Where a pump lever's painted tube leaves its steel head, hands and tools rub the paint off and the joint looks raw. We want a collar there that covers the joint and can't rust. It carries no load: the tube is pinned in the head.

The tube is 26 mm in diameter. The head's end face, our datum, is 32 mm high and 35 mm wide, square to the tube. A rubber grip begins 159 mm further along. The collar goes on from the grip's end before the grip is fitted, must sit against the face and must not slide or rattle. It is used outdoors with oily gloves. 400 a year.

As nothing pulls on it, this is a plain ring chosen for its surface. Stainless steel 304 needs no paint that could rub off, and a lathe makes it from bar or tube in one short operation.

The outside is 32 mm, level with the top and bottom of the head. The bore is 26.3 mm. That leaves 0.15 mm all round on the tube for adhesive, which holds the collar and stops it rattling without a screw or a hole in the tube.

It is 48 mm long, which gives about 3,900 mm² to glue and leaves 111 mm of tube free before the grip. Both outer edges have 1 mm chamfers. The end faces are square, so the collar closes against the head.

CAD program (OpenSCAD, mm):

```openscad
// Lever sleeve.

$fn = 96;

SLEEVE_D = 32;
SLEEVE_L = 48;
SLEEVE_BORE = 26.3;
CHAMFER = 1;

eps = 0.01;

module chamfered_cylinder(d, h, c) {
    rotate_extrude()
        polygon([
            [0, 0],
            [d / 2 - c, 0],
            [d / 2, c],
            [d / 2, h - c],
            [d / 2 - c, h],
            [0, h]
        ]);
}

difference() {
    chamfered_cylinder(SLEEVE_D, SLEEVE_L, CHAMFER);
    translate([0, 0, -eps])
        cylinder(d = SLEEVE_BORE, h = SLEEVE_L + 2 * eps);
}
```
